A spur signals to the horse through a small wheel that rolls along its side. It must roll, never scratch.

- It turns on a fixed pin of 4.9 mm diameter, freely and both ways, with hair, sand and mud about.
- It runs in a fork slot 3.6 mm wide, whose floor is 18 mm from the pin's centre.
- The fork's tip is rounded at 6 mm radius about the pin; the wheel must reach well beyond it.
- It has to grip the coat enough to turn, but no edge that can touch the horse may be sharper than 0.4 mm radius.
- Load: 150 N on the rim, inward or sideways, with no permanent bend.
- Outdoor use, oiled by the owner.
- 3,000 a year, plus spares.

Flat sheet suits a wheel that runs in a slot. I choose mild steel 3.04 mm thick, which leaves 0.56 mm of side play, and laser cut the outline and bore together. The 5.3 mm bore gives 0.4 mm on the pin, enough for grit and for the cut surface.

At 32 mm diameter the tips pass 2 mm from the slot's floor and stand 10 mm beyond the fork. Ten parallel-sided teeth, 4.7 mm wide on a 21 mm root circle, turn the wheel without points. Their outer corners have 1.3 mm radii and the gullets 0.7 mm. Tumbling rounds the face edges to 0.5 mm, and browning with oil protects the steel.

The worst load is 150 N sideways on one tooth: 150 x 5.5 mm over a section modulus of about 7 mm³ is 118 MPa, half the yield of S235.

The model, in CadQuery:

```python
"""Rowel."""

import math

import cadquery as cq

EDGE_R = 0.5
NEAR_HOLE = 5
ROWEL_D, ROOT_D = 32, 21
ROWEL_T = 3.04  # 11 gauge sheet
TEETH, TOOTH_W = 10, 4.7
TOOTH_R, GULLET_R = 1.3, 0.7
JOURNAL_D = NEAR_HOLE - 0.1
ROWEL_BORE = JOURNAL_D + 0.4


def polar(diameter, angle):
    return (diameter / 2 * math.cos(angle), diameter / 2 * math.sin(angle))


def rowel_outline():
    """Blunt, parallel-sided teeth round a disc."""
    pitch = 2 * math.pi / TEETH
    tip = math.asin(TOOTH_W / ROWEL_D)  # half angle of a tooth at its tip
    root = math.asin(TOOTH_W / ROOT_D)  # and at its root
    wheel = cq.Workplane("XY").moveTo(*polar(ROOT_D, math.pi / 2 - root))
    for i in range(TEETH):
        a = math.pi / 2 + i * pitch
        wheel = (
            wheel.lineTo(*polar(ROWEL_D, a - tip))
            .threePointArc(polar(ROWEL_D, a), polar(ROWEL_D, a + tip))
            .lineTo(*polar(ROOT_D, a + root))
            .threePointArc(polar(ROOT_D, a + pitch / 2), polar(ROOT_D, a + pitch - root))
        )
    return wheel.close()


def from_axis(edge):
    return math.hypot(edge.Center().x, edge.Center().y)


rowel = rowel_outline().extrude(ROWEL_T)
rowel = rowel.edges("|Z").filter(lambda e: from_axis(e) > ROOT_D / 2 + 1).fillet(TOOTH_R)
rowel = rowel.edges("|Z").filter(lambda e: from_axis(e) < ROOT_D / 2 + 1).fillet(GULLET_R)
rowel = rowel.faces("|Z").edges().fillet(EDGE_R)
rowel = rowel.faces(">Z").workplane(origin=(0, 0, 0)).hole(ROWEL_BORE)

result = rowel
```
